A toy robot's left leg has a load-bearing lever inside two shells. This shell covers the side toward the other leg. Datum: hip axis and seam; depths run from the seam toward the other leg, positions are (rearward, up).

- Lever: a plate lying at depths of 2.7 to 5.7 mm, with 4.7 mm holes at (0, −31) and (0, −87). The leg must be carried by these. Its ribs reach 8.9 mm deep near the hip.
- A link in the same plane, 11 mm ahead, swings with the lever and must stay free.
- Outer shell: 2.3 × 8 screws at (−19, −33), (−23, −107), (9.5, −20) and (24, −104), driven from this side.
- Pelvis: its side is 16.5 mm deep, down to 35 mm below the hip. From 10 to 5 mm below the hip a pad narrows this to 12.7 mm. Lower down, 28 mm is free.
- Belt of the pelvis: overhangs the leg from 2.7 mm below the hip. The leg swings 6.5° each way under it.
- Foot: turns about an axis 112 mm below the hip, 6.5° each way. It stands in the open bottom of the calf, up to 13.5 mm deep, and its ankle rises there to 107.5 mm below the hip.
- White without paint, 100,000 a year.

The lever carries the load, so this shell only has to grip it and look right. Moulded white ABS with a 1.6 mm wall does both.

Two 4.6 mm pins rise from the wall through the lever's holes. Each has a shoulder at 5.7 mm, on which the plate rests, and ends 0.4 mm before the seam, so that a boss on the outer shell can slip over it. Closing the leg then clamps the lever without a screw of its own. The pins are cored against sink marks, the upper one to 11.8 mm from the seam and the lower one to 15.8 mm, which leaves under 2 mm of plastic over each core. Cores of 9.6 and 14 mm would stop about 2 mm short of the wall and leave nearly 4 mm of solid plastic where the wall has 1.6 mm, so marks would show. The ring round each core is still 2.2 to 2.3 mm thick at the wall, so a faint mark may remain on the face toward the other leg.

The top is open to a depth of 9.2 mm for the lever's ribs, and a shallower opening ahead of it passes the link.

The screws' heads sit in wells on this side, out of sight between the legs. Each head bears on a face 2.8 mm from the seam, so an 8 mm screw bites 5.2 mm beyond it. Recesses 1.2 mm deep take the outer shell's spigots. The calf swells to about 23 mm, within the free space, while the thigh stays under 16 mm beside the pelvis and drops to 12 mm at the top, beside the pad.

CAD program (build123d, mm):

```python
"""Left leg inner.

X runs rearward and Y up from the ground, so the hip axis lies at (7, 135). The seam is Z = 0.
The shell is drawn toward +Z and mirrored at the end, so the brief's depths run toward -Z.
LEG_X (the seam) and LEVER_X are counted from the robot's middle.
"""

import functools
import math
from build123d import *

WALL = 1.6
DRAFT = math.tan(math.radians(0.8))  # bosses, ribs and bores
LEAN = math.tan(math.radians(2))  # faces that show
PILOT_D, CLEAR_D, WELL_D = 1.8, 2.6, 5
BOSS_D, WELL_BOSS_D = 4.6, 7.4
SPIGOT = 1.2  # a screw's boss enters the other half so far
SUNK = 0.5  # depth of sunk panels
SEAT = 2.8  # from the seam to the face under a screw's head


def polar(radius, angle, about=(0, 0)):
    return about[0] + radius * math.cos(math.radians(angle)), about[1] + radius * math.sin(math.radians(angle))


def bearing(a, b):
    return math.degrees(math.atan2(b[1] - a[1], b[0] - a[0]))


def rectangle(x0, x1, y0, y1, r=0):
    return [(x, y, r) for x, y in ((min(x0, x1), min(y0, y1)), (max(x0, x1), min(y0, y1)), (max(x0, x1), max(y0, y1)), (min(x0, x1), max(y0, y1)))]


def panel(lo, hi, height, lo_bevel=(0, 0), hi_bevel=None):
    """A facet row's line: a drafted box whose two upper corners are cut back by (across, down)."""
    (a, b), (c, d) = lo_bevel, hi_bevel or lo_bevel
    lean = 1.3 * LEAN * (height + 1)
    return [(lo, 0), *([(lo + lean, height - b)] if b else []), (lo + lean + a, height), (hi - lean - c, height), *([(hi - lean, height - d)] if d else []), (hi, 0)]


HIP, LINK_HIP = (7, 135), (-4, 135)
LEG_X = 30
LEVER_X, LEVER_T = 25.8, 3  # middle and thickness of the leg's lever and link
LEVER_RIBS = [(0, 4.7), (-30, 4), (-50, 4), (-81, 1)]
LEG_SCREWS = [(-12, 102), (-16, 28), (16.5, 115), (31, 31)]  # the pelvis covers the third
LEG_PILOT_DEPTH = (9.5, 14, 8, 14)
LEVER_PEGS, LEVER_PEG_D = [(HIP[0], 104), (HIP[0], 48)], 4.6
HIP_ROWS = [(115, -14, 15, (4.2, 12), 0.8), (124.5, -15, 15.5, (4.2, 12.5), 0.8), (129.7, -13.3, 15, (4.2, 12), 0.8)]
THIGH_PLATE = [(86, -21.5, -12, (11.7, 14.5)), (104, -23.3, -12, (12.1, 15.8)), (123, -17, -10.5, (11, 14))]  # z, ridge, corner, height
THIGH = (96.5, 121.5, -9, 22.5, (11.3, 13.5))
THIGH_RECESS = [(-7, 119, 1), (-7, 103, 1), (-1, 102.5, 1), (9, 108, 1), (7, 117, 1)]
THIGH_MARKS = [(-0.5, 108.5, 111.5), (-0.5, 113.5, 114.3)]  # y, z to z
KNEE = (50, 101, -12, 18.5, (8.3, 10))
KNEE_BLOCKS = [(7.5, 18, 80, 98, (9.1, 11)), (11.5, 22.5, 88.5, 94.5, (10, 12.5)), (11.5, 22.5, 78, 86.3, (10, 12.5))]
KNEECAP, KNEECAP_R, KNEECAP_H = (-5.5, 74.5), 12, 9.6
KNEECAP_RIBS = (153, 172, 191)
KNEE_DISC, KNEE_DISC_R = (12.5, 71), 15.7
SHIN_ROWS = [(42, -22, 4, (11.6, 11.3), 0.62), (57, -20.3, 4, (10.3, 10), 0.62), (65.5, -22.5, 4, (11.3, 10.8), 0.62)]
SHIN_NICK = [(-16.5, 57.2), (-9.5, 59), (-9.5, 60.6), (-16.5, 58.1)]
SKIRT_ROWS = [(9, -39.5, 3, (24.3, 19.8), 0.6), (27, -33.3, 3, (22.3, 18.8), 0.6), (38, -27.5, 2, (18.8, 16.5), 0.6), (50, -21.3, 1, (13.5, 13), 0.6)]
SKIRT_RIBS = [(-32.9, 29.4), (-32, 31.1), (-31.1, 32.8)]
SKIRT_BAND = [(-45, 39), (-9.5, 27), (-9.5, 15), (-45, 15)]
CALF_ROWS = [(1, -15, 39, (25, 21.5), 0.82), (18, -17, 44, (27, 22.5), 0.82), (33, -15.5, 41.5, (25, 21.5), 0.8), (47, -12, 34, (19.7, 18.2), 0.77), (63, -8, 23, (11.5, 12.3), 0.72)]
HEM = [(-45, 31.5), (-10.5, 21.8, 12), (0.5, 9.8, 6), (10, 5, 9), (22, 10, 10), (31, 20, 8), (50, 24), (50, -6), (-45, -6)]
CALF_VENT = [(8, 49.5), (20, 49.5), (18, 56), (10, 56)]
CALF_PIPES, CALF_PIPE_ENDS = (11.8, 16), (50.2, 55.3)
CALF_STUD, CALF_LATCH = (14, 53.7), [(10, 50.7, 0.8), (18, 50.7, 0.8)]  # in the inner vent
CALF_WINDOW = [(8, 45, 0.8), (8, 27, 0.8), (25, 31.5, 0.8)]
CALF_BAR = [(6, 31.3), (31, 35), (31, 37.5), (6, 33.8)]
CALF_BAND = [(-9, 14), (-2.5, 10), (-0.5, 42, 30), (4, 58), (-3, 58), (-6, 42, 30)]
CALF_EDGE = [(-13, 18), (-8, 14), (-6.5, 42, 30), (-1.5, 58), (-5.5, 58), (-10.5, 42, 30)]
CALF_BADGE = (16.5, 16.5)


def outline(corners, inset=0.0):
    """A closed polygon through corners (x, y) or (x, y, radius), moved inward by inset."""
    if sum(a[0] * b[1] - b[0] * a[1] for a, b in zip(corners, [*corners[1:], corners[0]])) < 0:
        corners = corners[::-1]
    spots, turns = [Vector(c[0], c[1]) for c in corners], []
    for k, c in enumerate(corners):
        a, b = (spots[k] - spots[k - 1]).normalized(), (spots[(k + 1) % len(spots)] - spots[k]).normalized()
        bend, mitre = math.atan2(a.cross(b).Z, a.dot(b)), Vector(-a.Y - b.Y, a.X + b.X) / (1 + a.dot(b))
        tip = spots[k] + mitre * inset
        if len(c) > 2 and c[2]:
            r = max(c[2] - math.copysign(1, bend) * inset, 0.15)
            back = r * math.tan(abs(bend) / 2)
            turns.append((tip - a * back, tip + (b - a).normalized() * r * (1 / math.cos(bend / 2) - 1), tip + b * back))
        else:
            turns.append((tip,))
    edges = []
    for here, there in zip(turns, [*turns[1:], turns[0]]):
        edges += [Edge.make_three_point_arc(*here)] if len(here) > 1 else []
        edges.append(Edge.make_line(here[-1], there[0]))
    return Wire(edges)


def wrap(circles, inset=0.0):
    """The outline of a band laid anticlockwise round circles (x, y, radius); one whose radius is negative stays outside it."""
    circles = [(x, y, r - inset) for x, y, r in circles]
    ways = [bearing(a, b) - math.degrees(math.acos((a[2] - b[2]) / math.dist(a[:2], b[:2]))) for a, b in zip(circles, [*circles[1:], circles[0]])]
    edges = []
    for k, (c, d) in enumerate(zip(circles, [*circles[1:], circles[0]])):
        sweep = (ways[k] - ways[k - 1]) % 360 - 360 * (c[2] < 0)
        edges.append(Edge.make_three_point_arc(*(polar(c[2], ways[k - 1] + sweep * t, c) for t in (0, 0.5, 1))))
        edges.append(Edge.make_line(polar(c[2], ways[k], c), polar(d[2], ways[k], d)))
    return Wire(edges)


def slab(corners, z0, z1, inset=0.0, draft=DRAFT, edge=0.0, form=outline):
    """An outline extruded from z0 to z1. It narrows on the way by draft; edge rounds its far rim."""
    solid = Solid.make_loft([Pos(0, 0, z) * form(corners, inset + draft * abs(z - z0)) for z in (z0, z1)], ruled=True)
    return solid.fillet(edge, solid.faces().sort_by(Axis.Z)[-(z1 > z0)].edges()) if edge else solid


def peg(at, d, z0, z1, draft=DRAFT):
    """A round boss or hole that is d across at z0 and narrows toward z1; a negative draft widens it."""
    base, h = Plane((at[0], at[1], z0), z_dir=(0, 0, z1 - z0)), abs(z1 - z0)
    return Solid.make_cone(d / 2, d / 2 - draft * h, h, base) if draft else Solid.make_cylinder(d / 2, h, base)


def turned(profile, at=(0, 0)):
    """A profile (r, z) or (r, z, corner radius) revolved about Z."""
    return Pos(at[0], at[1]) * Solid.revolve(Plane.XZ * Face(outline(profile)), 360, Axis.Z)


def above(solid, z=0.0):
    return (solid & Solid.make_box(600, 600, 200, Plane((-300, -300, z)))).solid()


def hollowed(rows, wall, columns):
    """Rows (level, sizes ...) moved a wall inward; columns says which way each size goes."""
    def cut(level):
        a, b = next((a, b) for a, b in zip(rows, rows[1:]) if level <= b[0])
        return [u + (v - u) * (level - a[0]) / (b[0] - a[0]) for u, v in zip(a, b)]

    first, last = rows[0][0] + wall, rows[-1][0] - wall
    rows = [cut(first), *(r for r in rows[1:-1] if first + 0.5 < r[0] < last - 0.5), cut(last)] if wall > 0 else rows
    out = []
    for k, row in enumerate(rows):
        a, b = rows[max(k - 1, 0)], rows[min(k + 1, len(rows) - 1)]
        out.append([v + columns.get(i, 0) * wall * math.hypot(1, (b[i] - a[i]) / (b[0] - a[0])) for i, v in enumerate(row)])
    return out


def lofted(sections, levels, wall, along, slopes, ruled, lean=LEAN):
    """Joins sections, each a chain of Bezier curves (across, height), and trims the body at the seam. Both ends lean in."""
    wires = []
    for curves, level in zip(sections, levels):
        t, middle = (level - levels[0]) / (levels[-1] - levels[0]), (curves[0][0][0] + curves[-1][-1][0]) / 2
        rake = (lean if t < 0.3 else -lean if t > 0.7 else 0, slopes[0] + (slopes[1] - slopes[0]) * t)
        spot = lambda u, h: (*(u, level + rake[0] * h + rake[1] * (u - middle))[:: 1 if along == "Y" else -1], h)
        chain = [[spot(*p) for p in curve] for curve in [*curves, (curves[-1][-1], curves[0][0])]]
        wires.append(Wire([Edge.make_line(*c) if len(c) == 2 else Edge.make_bezier(*c) for c in chain]))
    return above(Solid.make_loft(wires, ruled), -0.4 if wall > 0 else 0)


def swell(rows, wall=0.0, crest=0.5, along="Y", slopes=(0, 0)):
    """A smooth half body through rows (level, from, to, height, fullness); fullness 0.55 is an ellipse, 1 nearly square."""
    rows, sections = hollowed(rows, wall, {1: 1, 2: -1, 3: -1}), []
    for _, lo, hi, h, k in rows:
        top, lean, rise = lo + (hi - lo) * crest, 1.5 * LEAN * k * (h + 1), k * (h + 1) - 1
        sections.append([((lo, -1), (lo + lean, rise), (top + k * (lo + lean - top), h), (top, h)), ((top, h), (top + k * (hi - lean - top), h), (hi - lean, rise), (hi, -1))])
    return lofted(sections, [r[0] for r in rows], wall, along, slopes, False)


def facet(rows, wall=0.0, blend=1.2, along="Y", slopes=(0, 0), ruled=True, lean=LEAN):
    """A half body of flat or gently curved panels through rows (level, [(across, height), ...]), with its creases blended."""
    boxes = [(level, line[0][0], line[-1][0], max(h for _, h in line)) for level, line in rows]
    lines = [[c for p in line for c in p] for _, line in rows]
    inner, shapes, sections = hollowed(boxes, wall, {1: 1, 2: -1, 3: -1}), hollowed([(b[0], *line) for b, line in zip(boxes, lines)], wall, {}), []
    for (_, lo, hi, high), (_, *shape) in zip(inner, shapes):
        across, up = shape[::2], shape[1::2]
        line = [Vector(lo + (u - across[0]) * (hi - lo) / (across[-1] - across[0]), h * high / max(up) if h else -1) for u, h in zip(across, up)]
        curves, start = [], line[0]
        for a, b, c in zip(line, line[1:], line[2:]):
            p, q = (b + (n - b) * min(blend / (n - b).length, 0.45) for n in (a, c))
            curves, start = [*curves, (start, p), (p, b, q)], q
        sections.append([[(v.X, v.Y) for v in curve] for curve in [*curves, (start, line[-1])]])
    return lofted(sections, [r[0] for r in inner], wall, along, slopes, ruled, lean)


def recess(corners, floor, z0=2.0):
    """What is cut from a skin for a sunk panel: all within the outline that lies outside the body floor."""
    return slab(corners, z0, 50, draft=-DRAFT) - floor


def relief(corners, crown, z0=2.0):
    """A raised panel that follows the body crown."""
    return slab(corners, z0, 50) & crown


def bosses(places, d, z0=-2.0):
    """What stands in a room for screws: columns that widen toward the wall."""
    return [peg(p, d + 2 * DRAFT * min(z0 + 2, 0), z0, 50, -DRAFT) for p in places]


def web(at, way, width, z0=-2.0):
    """Joins a boss to the wall that lies in the direction way, so that no slit stays between them."""
    return slab([(*at, width / 2), (*polar(5.5, way, at), width / 2)], z0, 50, draft=-DRAFT, form=wrap)


def wells(places, seam=0.0):
    """Wells for the screws' heads, with the clearance holes under them."""
    return [turned([(0, seam + SPIGOT - 0.3), (CLEAR_D / 2, seam + SPIGOT - 0.3), (CLEAR_D / 2, seam + SEAT), (WELL_D / 2, seam + SEAT), (WELL_D / 2 + DRAFT * (55 - seam), 55), (0, 55)], p) for p in places]


def sockets(places, seam=0.0):
    """Chamfered recesses that take the other half's spigots."""
    r = BOSS_D / 2 + 0.1
    return [turned([(0, seam - 0.3), (r + 0.3, seam - 0.3), (r + 0.3, seam), (r, seam + 0.3), (r, seam + SPIGOT), (0, seam + SPIGOT)], p) for p in places]


def spigots(places):
    r = BOSS_D / 2
    return [turned([(0, -SPIGOT), (r - 0.3, -SPIGOT), (r, 0.3 - SPIGOT), (r, 0.2), (0, 0.2)], p) for p in places]


def pilot(at, z0, z1):
    """A hole for a tapping screw, with its lead-in at z0."""
    way, r = math.copysign(1, z1 - z0), PILOT_D / 2
    return turned([(0, z0 - way * 0.3), (r + 0.3, z0 - way * 0.3), (r + 0.3, z0), (r, z0 + way * 0.3), (r - 0.009 * abs(z1 - z0), z1), (0, z1)], at)


def sided(rows, outer):
    return [(*r[:3], r[3][not outer], *r[4:]) for r in rows]


def thigh_plate(outer, wall):
    rows = [(z, [(ridge, 0), ((ridge + corner) / 2 - 1.2, 0.58 * h), (corner, h - 0.5), (-3, h), (-2, 0)]) for z, ridge, corner, h in sided(THIGH_PLATE, outer)]
    return facet(rows, wall, blend=2, ruled=False)


def thigh(outer, wall):
    z0, z1, y0, y1, h = THIGH
    h = h[not outer]
    return facet([(z0, panel(y0, y1, h, (0, 0), (4, 3))), (z1 - 3, panel(y0, y1, h, (0, 0), (4, 3))), (z1, panel(y0, y1 - 2.5, h - 1.2, (0, 0), (4, 3)))], wall)


def knee_disc(outer, wall):
    r = KNEE_DISC_R - wall
    crown = [(r - 0.4, 12 - wall / 2, 5), (7, 17.3 - wall, 9), (0, 17.3 - wall)] if outer else [(r - 0.4, 12 - wall / 2, 2), (10.5 - wall / 2, 15.5 - wall, 1.5), (8, 15.5 - wall), (7, 14.2 - wall), (0, 14.9 - wall)]
    return turned([(0, -0.4 * bool(wall)), (r, -0.4 * bool(wall)), *crown], KNEE_DISC)


def leg_bodies(outer, wall=0.0):
    z0, z1, y0, y1, h = KNEE
    base = -0.4 * bool(wall)
    return [
        facet([(z, panel(y0, y1, h[not outer], (1.5, 1.5))) for z in (z0, z1)], wall),
        *(slab(rectangle(*block, 0.8), base, hs[not outer] - wall, wall, LEAN, 0 if wall else 0.5) for *block, hs in KNEE_BLOCKS),
        thigh(outer, wall),
        thigh_plate(outer, wall),
        swell(sided(HIP_ROWS, outer), wall),
        turned([(0, base), (KNEECAP_R - wall, base), (KNEECAP_R - wall - 0.4, KNEECAP_H - wall, 3 - wall), (0, KNEECAP_H - wall)], KNEECAP),
        knee_disc(outer, wall),
        swell(sided(SHIN_ROWS, outer), wall, crest=0.55, slopes=(0, -0.32)),
        swell(sided(CALF_ROWS, outer), wall, crest=0.42),
        swell(sided(SKIRT_ROWS, outer), wall, crest=0.68, slopes=(0, 0.2)),
    ]


@functools.cache
def leg_skin(outer):
    calf = functools.partial(swell, sided(CALF_ROWS, outer), crest=0.42)
    with BuildPart() as skin:
        add(leg_bodies(outer))
        add(relief(SKIRT_BAND, swell(sided(SKIRT_ROWS, outer), -0.8, crest=0.68, slopes=(0, 0.2)), 0))
        add([slab([(*polar(KNEECAP_R - 2, a, KNEECAP), 1.7), (*polar(KNEECAP_R - 0.8, a, KNEECAP), 1.6)], 0, 5.6, edge=0.6, form=wrap) for a in KNEECAP_RIBS])
        add([slab([(y + 1.6, z + 0.4, 0.6), (y + 0.2, z, 0.55)], 0, 4.5, form=wrap) for y, z in SKIRT_RIBS])
        add(recess(SHIN_NICK, swell(sided(SHIN_ROWS, outer), SUNK, crest=0.55, slopes=(0, -0.32))), mode=Mode.SUBTRACT)
        sunk, proud = calf(SUNK), calf(-1)
        add(relief(CALF_BAND if outer else CALF_EDGE, proud, 5))
        add(recess(CALF_VENT, sunk, 10), mode=Mode.SUBTRACT)
        if outer:
            add(recess(THIGH_RECESS, thigh(outer, SUNK - 0.1), 8) - thigh_plate(outer, -0.8), mode=Mode.SUBTRACT)
            add([slab([(y, z, 0.6) for z in ends], 10, THIGH[4][0] + 0.2, form=wrap) for y, *ends in THIGH_MARKS])
            add([slab([(y, z, 1) for z in CALF_PIPE_ENDS], 10, 50, form=wrap) & proud for y in CALF_PIPES])
            add(recess(CALF_WINDOW, sunk, 12), mode=Mode.SUBTRACT)
            add(relief(CALF_BAR, proud, 15))
            add(slab(rectangle(KNEE_DISC[0] - 5, KNEE_DISC[0] + 5, 67, 68.2), 16.7, 19, draft=-LEAN), mode=Mode.SUBTRACT)
            add(spigots(LEG_SCREWS))
            add([peg(p, LEVER_PEG_D + 2.6, 0.2, LEVER_X + LEVER_T / 2 - LEG_X) for p in LEVER_PEGS])
        else:
            add(recess(rectangle(CALF_BADGE[0] - 5, CALF_BADGE[0] + 5, CALF_BADGE[1] - 3, CALF_BADGE[1] + 3, 0.5), sunk, 15), mode=Mode.SUBTRACT)
            add([body & calf(-0.2) for body in (peg(CALF_STUD, 3.2, 10, 30), slab(CALF_LATCH, 10, 30, form=wrap))])
            add(peg(CALF_BADGE, 4.4, 21.2, 22.6, 0.2))
            add(slab([(*polar(6, a, KNEE_DISC), 0.6) for a in (160, 340)], 14, 16, draft=-LEAN, form=wrap), mode=Mode.SUBTRACT)
            add(peg(LEG_SCREWS[1], 8.4, 12, 19.2, LEAN))
            add(wells(LEG_SCREWS), mode=Mode.SUBTRACT)
        add(slab(HEM, -1, 40, draft=-LEAN / 2), mode=Mode.SUBTRACT)
    return skin.part


@functools.cache
def leg_room(outer):
    near, far = LEG_X - LEVER_X - LEVER_T / 2, LEG_X - LEVER_X + LEVER_T / 2
    with BuildPart() as room:
        add(leg_bodies(outer, WALL))
        depth = LEVER_RIBS[0][1] + 0.3 + (LEVER_X - LEG_X) * (1 if outer else -1)
        add(slab(rectangle(HIP[0] - 4.9, HIP[0] + 4.9, 116, 133), -0.4, depth))  # the way in for the lever
        if outer:
            add(bosses(LEG_SCREWS, BOSS_D + 0.2), mode=Mode.SUBTRACT)
            add([pilot(p, -SPIGOT, depth) for p, depth in zip(LEG_SCREWS, LEG_PILOT_DEPTH)])
            add(bosses(LEVER_PEGS, LEVER_PEG_D + 2.8), mode=Mode.SUBTRACT)
            add([peg(p, LEVER_PEG_D + 0.3, -near - 0.3, top) for p, top in zip(LEVER_PEGS, (9.3, 16))])
        else:
            add(slab(rectangle(LINK_HIP[0] - 3.6, HIP[0], 120, 133), -0.4, far + 0.5))  # the way in for the link
            add([*bosses(LEG_SCREWS, WELL_BOSS_D), web(LEG_SCREWS[2], 0, 5)], mode=Mode.SUBTRACT)
            add(sockets(LEG_SCREWS))
            r = LEVER_PEG_D / 2
            add([turned([(0, 0.4), (r - 0.4, 0.4), (r - 0.05, 0.8), (r, far), (r + 0.9, far), (r + 1.2, 22), (0, 22)], p) for p in LEVER_PEGS], mode=Mode.SUBTRACT)
            add([peg(p, 2.4, 0, top, 0.01) for p, top in zip(LEVER_PEGS, (11.8, 15.8))])  # cores as deep as the wall's inside, against sink marks
    return room.part


skin = leg_skin(False)
room = leg_room(False)
flipped = True

with BuildPart() as half:
    add(skin)
    add(room, mode=Mode.SUBTRACT)
    if flipped:
        mirror(about=Plane.XY, mode=Mode.REPLACE)

result = half.part
```
